Each free-running wheel of a wall printer turns on two 6004 ball bearings, and something has to keep their inner rings apart when the axle's end screw is tightened. The axle is 20 mm in diameter. The facing ends of the inner rings are 30 mm apart, and each ring's face reaches out to 27 mm diameter; the outer rings turn with the wheel, whose hub is bored 36 mm between them and holds them 30 mm apart on its two shoulders. An M8 screw clamps the whole stack with up to 15 kN. The machine works indoors on dusty floors. Supply 400 a year.

The clamp load must go from ring to ring without squeezing the balls, so length matters most: 30 mm, with both ends faced square after parting off. It may come out up to 0.1 mm over, never under: if the spacer is shorter than the distance between the hub's shoulders, the screw pulls the inner rings together and loads the balls. That distance is to be measured on the wheels as supplied, and must not exceed the spacer's length.

The outside is 25 mm. That stays within the inner ring's 27 mm face, so nothing rubs on the turning outer ring. The bore is 20.25 mm, which slides over the axle without locating on it; the bearings do that.

The wall's area is π/4 × (25² - 20.25²) = 169 mm², so 15 kN gives 89 MPa. Stainless 303 carries that, needs no plating that would alter the length, and turns freely. It is drilled and parted from bar, a short lathe job with no tooling of its own.

The model, in FreeCAD:

```python
"""Bearing spacer."""

import FreeCAD as App
import Part
from FreeCAD import Vector

PZ = Vector(0, 0, 1)
HUB_W = 54
BEARING_D = 20
BEARING_W = 12
SPACER_D = 25

half = HUB_W / 2 - BEARING_W
start = Vector(0, 0, -half)
spacer = Part.makeCylinder(SPACER_D / 2, 2 * half, start, PZ)
bore = Part.makeCylinder((BEARING_D + 0.25) / 2, 2 * half, start, PZ)

result = spacer.cut(bore)
Part.show(result)
```
